- Carries the wire-cutting blades, circuit board and hinged wiring cap of a network socket.
- Datum: middle of the socket's lower front edge; y rearward, z up; mm.
- Blades: eight, 0.45 thick, 4.2 wide along y, with 1.9 shanks; shoulders at z 10.4; x ±8.0 at y 20.6 and 26.6, x ±5.9 at y 23.6 and 29.6. Each is pushed up with 25 N as the cap shuts, and any one with up to 35 N.
- Board: underside z 14.2, 18.8 wide, y 17.5 to 31.8; soldered in place.
- Housing: cheeks 20.3 apart at y 12.6, opening 0.5° a side; lips 0.9 wide, tops at z 11.5; windows y 25.4 to 29.5, centred on z 13.4; rear edge y 32, with a slot in the top plate along each cheek. Its nose ends at y 12.6 and is open there, 12.3 wide from z 0.9 up.
- Cap: 20 wide, top face z 3.9; turns on a 1.5 x 8 pin at y 15, z 5.3, which pulls down with 96 N; arms 4.7 across; catch bar's lower edge z 14.4, inner face y 33.4.
- Cable: 5 to 6, leaving rearward; tied to the cap, it pulls rearward with up to 50 N, which reaches this piece through the pin.
- V-0; two side movements at most; 1,000,000 a year.

Soldering happens right above this piece, so it is PC V0. It is moulded with the pull along z, which forms the blade pockets; a slide on each side makes the groove, barb and pin hole.

Each blade's shoulders bear on a pocket roof with 1.2 of plastic over it, and the shank is a press fit in the slot above. At 35 N the shoulders press with about 43 MPa, and PC yields at about 60. Ribs join these bars to the front, where two lugs 1.7 thick hold the pin, so the 96 N hinge pull closes within the block.

Side rails seat the board at z 14.2 and run on the housing's lips. Barbs reach 0.9 out, with a long lead-in. The cable's 50 N pull runs from the lugs to the barbs, about 25 N on each. The pin presses on each lug over 1.5 x 1.7, with about 10 MPa; each barb's square heel catches its window's edge over about 0.65 x 1.6, with about 24 MPa.

The rear wall has an arch 6 wide for the cable and a tooth 1.2 deep for the cap's catch. The cap's seat is 20.6 wide, and a bevel inside the front wall clears its swing.

CAD program (CadQuery, mm):

```python
"""Terminal block."""

from math import radians, tan
import cadquery as cq

DRAFT = 0.5
WALL = 1.2
EDGE_R = 0.15
PLAY = 0.1
LAND = 0.5  # flat on the tip of a barb
NOSE_L = 12.6
PANEL_BACK = 9.8
FLOOR_Z = 0.95
RECESS_W = 12.3
BODY_W = 23.2
ROOM_W = 20.3
WINDOW_BACK = 29.5
BARB_Z = 13.4
LIP, LIP_TOP = 0.9, 11.5  # rails that carry the terminal block
BOARD_Z = 14.2
GRIP = 0.04  # interference of what is pressed in
IDC_T = 0.45
IDC_W = 4.2
IDC_SEAT_Z = 10.4
IDC_SHANK_W = 1.9
IDC_INNER_X, IDC_STAGGER, IDC_Y, IDC_PITCH = 5.9, 2.1, 20.6, 3
BLOCK_FRONT, BLOCK_BACK, BLOCK_Z, BLOCK_TOP, BLOCK_R = 16.1, 33.2, 2.5, 17.8, 0.4
DECK_FRONT, DECK_Z = 13, 8.7
RAIL_FRONT, RAIL_IN, RAIL_LEAD, BARB_H, BARB_L, BARB_W = 17.5, 8.8, 0.4, 0.9, 3.5, 1.6
CABLE_W, CABLE_H, CABLE_ROOM = 6, 5.3, 8.6  # for a jacket of 5 to 6
HINGE_Y = 15
HINGE_Z = 5.3
LUG_GAP = 5
LUG_T = 1.7
PIN_D = 1.5
TOOTH_Z, TOOTH_W, TOOTH_H, TOOTH_L = 14.2, 5.6, 1.2, 3
SEAT_W, SWING_BEVEL = 20.6, 0.6  # running room of the cap
CAP_T = 1.4
IDC_YS = [IDC_Y + k * IDC_PITCH for k in range(4)]
IDC_XS = [IDC_INNER_X + IDC_STAGGER, IDC_INNER_X] * 2
IDC_PLACES = [(side * x, y) for side in (-1, 1) for x, y in zip(IDC_XS, IDC_YS)]
DECK_TOP = DECK_Z + WALL
CAP_TOP = BLOCK_Z + CAP_T
REAR_WALL_Y = BLOCK_BACK - WALL
BAR_TOP = IDC_SEAT_Z + WALL


def lean(length, angle=DRAFT):
    return length * tan(radians(angle))


def flank(y):
    """Half the width of the body, which narrows to the rear."""
    return BODY_W / 2 - lean(y - PANEL_BACK)


def across(y):
    """Workplane (x, z); it extrudes to the front."""
    return cq.Workplane("XZ", origin=(0, y, 0))


def centred(width, y0, y1, z):
    """A rectangle at height z, centred on the y axis."""
    return cq.Workplane("XY", origin=(0, (y0 + y1) / 2, z)).rect(width, y1 - y0)


def plan(front, back, z, inset=0, radius=BLOCK_R, corners=None):
    """Outline of the body between front and back, with rounded corners."""
    points = [
        (inset - flank(front), front),
        (flank(front) - inset, front),
        (flank(back) - inset, back),
        (inset - flank(back), back),
    ]
    outline = cq.Sketch().polygon(points + points[:1]).vertices(corners).fillet(radius).reset()
    return cq.Workplane("XY", origin=(0, 0, z)).placeSketch(outline)


plate_w, plate_y, rail_x = RECESS_W - 4 * PLAY, NOSE_L - WALL, ROOM_W / 2 - PLAY
depth = DECK_Z - BLOCK_Z
flare = lean(depth)

# box round the blades
block = plan(BLOCK_FRONT, BLOCK_BACK, DECK_Z).extrude(-depth, taper=DRAFT)
block = block.faces("<Z").edges().fillet(2 * EDGE_R)

# hinge lugs
lugs = centred(LUG_GAP + 2 * LUG_T, NOSE_L - WALL / 2, BLOCK_FRONT + WALL / 2, DECK_Z)
block = block.union(lugs.extrude(-depth, taper=DRAFT))

# hollow, and gap between the lugs; both are widest at the bottom
hollow = plan(
    BLOCK_FRONT + WALL - flare, REAR_WALL_Y + flare, BLOCK_Z, WALL - flare, BLOCK_R + flare
).extrude(depth, taper=DRAFT)
gap = centred(
    LUG_GAP + 2 * flare, NOSE_L - flare, BLOCK_FRONT + 2 * WALL, BLOCK_Z
).extrude(depth, taper=DRAFT)
block = block.cut(hollow).cut(gap)

# bevel inside the front wall, past which the cap swings
toe, reach = BLOCK_FRONT + WALL - SWING_BEVEL, SWING_BEVEL + BLOCK_R
bevel = (
    cq.Workplane("YZ")
    .polyline([(toe, BLOCK_Z), (toe + reach, BLOCK_Z), (toe + reach, BLOCK_Z + reach)])
    .close()
    .extrude(SEAT_W / 2, both=True)
)
block = block.cut(bevel)

# end plate: it shuts the nose
end_plate = centred(plate_w, plate_y, NOSE_L, DECK_Z)
block = block.union(end_plate.extrude(FLOOR_Z + 2 * PLAY - DECK_Z, taper=DRAFT))

# deck, with room for the cable
cable_room = (
    centred(CABLE_ROOM, BLOCK_FRONT + 2 * WALL, REAR_WALL_Y, DECK_Z)
    .extrude(WALL)
    .edges("|Z")
    .fillet(BLOCK_R)
)
deck = (
    plan(DECK_FRONT, BLOCK_BACK, DECK_Z)
    .extrude(WALL)
    .cut(cable_room)
    .union(centred(plate_w, plate_y, DECK_FRONT, DECK_Z).extrude(WALL))
)
block = block.union(deck)

# a frame of ribs leads the hinge's pull to the bars over the blades
rib_h = BAR_TOP - DECK_TOP
ribs = (
    centred(plate_w, plate_y, RAIL_FRONT + WALL / 2, DECK_TOP)
    .extrude(rib_h)
    .cut(centred(plate_w - 2 * WALL, NOSE_L, RAIL_FRONT - WALL / 2, DECK_TOP).extrude(rib_h))
)
block = block.union(ribs)

# rear wall, which shuts the housing and its slots
rear = (
    plan(REAR_WALL_Y, BLOCK_BACK, DECK_TOP, corners=">Y")
    .extrude(BLOCK_TOP - DECK_TOP, taper=DRAFT)
    .faces(">Z")
    .edges()
    .fillet(EDGE_R)
)
block = block.union(rear)

# bar over the blades, groove for the cheek's lip, seat of the board, and barb
bar, neck, ledge = IDC_INNER_X - WALL, rail_x - LIP, LIP_TOP + PLAY / 2
rail = (
    across(REAR_WALL_Y + WALL / 2)
    .polyline([
        (bar, DECK_TOP),
        (neck, DECK_TOP),
        (neck, ledge),
        (rail_x, ledge),
        (rail_x, BOARD_Z),
        (RAIL_IN, BOARD_Z),
        (RAIL_IN - lean(BOARD_Z - BAR_TOP), BAR_TOP),
        (bar + lean(BAR_TOP - DECK_TOP), BAR_TOP),
    ])
    .close()
    .extrude(REAR_WALL_Y + WALL / 2 - RAIL_FRONT)
    .faces("<Y")
    .edges(">X")
    .chamfer(RAIL_LEAD)
)
heel = WINDOW_BACK - 2 * PLAY
barb = (
    cq.Workplane("XY", origin=(0, 0, BARB_Z))
    .polyline([
        (rail_x, heel - BARB_L),
        (rail_x + BARB_H, heel - LAND),
        (rail_x + BARB_H, heel),
        (rail_x, heel),
    ])
    .close()
    .extrude(BARB_W / 2, both=True)
)
rail = rail.union(barb)
block = block.union(rail).union(rail.mirror("YZ"))

# Each blade's pocket in the block: its shoulders bear on the roof, and its shank is tight in the slot above.
pocket_h = IDC_SEAT_Z - DECK_Z
pocket_flare = lean(pocket_h, 6 * DRAFT)
pockets = (
    cq.Workplane("XY", origin=(0, 0, DECK_Z))
    .pushPoints(IDC_PLACES)
    .rect(IDC_T + PLAY + 2 * pocket_flare, IDC_W + PLAY + 2 * pocket_flare)
    .extrude(pocket_h, taper=6 * DRAFT)
)
slots = (
    cq.Workplane("XY", origin=(0, 0, IDC_SEAT_Z))
    .pushPoints(IDC_PLACES)
    .rect(IDC_T - GRIP / 2, IDC_SHANK_W - GRIP)
    .extrude(WALL)
)
block = block.cut(pockets).cut(slots)

# seat of the cap, and arch over the cable
seat = across(BLOCK_BACK).center(0, CAP_TOP / 2).rect(SEAT_W, CAP_TOP).extrude(WALL + BLOCK_R)
arch = across(BLOCK_BACK).center(0, CAP_TOP).slot2D(2 * CABLE_H, CABLE_W, 90).extrude(WALL + BLOCK_R)
block = block.cut(seat).cut(arch)

# tooth for the cap's loop
tooth = (
    cq.Workplane("YZ")
    .polyline([
        (BLOCK_BACK - PLAY, TOOTH_Z - TOOTH_L),
        (BLOCK_BACK + TOOTH_H, TOOTH_Z - LAND),
        (BLOCK_BACK + TOOTH_H, TOOTH_Z),
        (BLOCK_BACK - PLAY, TOOTH_Z),
    ])
    .close()
    .extrude(TOOTH_W / 2, both=True)
)
block = block.union(tooth)

# hinge pin
pin = cq.Workplane("YZ").center(HINGE_Y, HINGE_Z).circle(PIN_D / 2).extrude(LUG_GAP, both=True)
block = block.cut(pin)

result = block
```
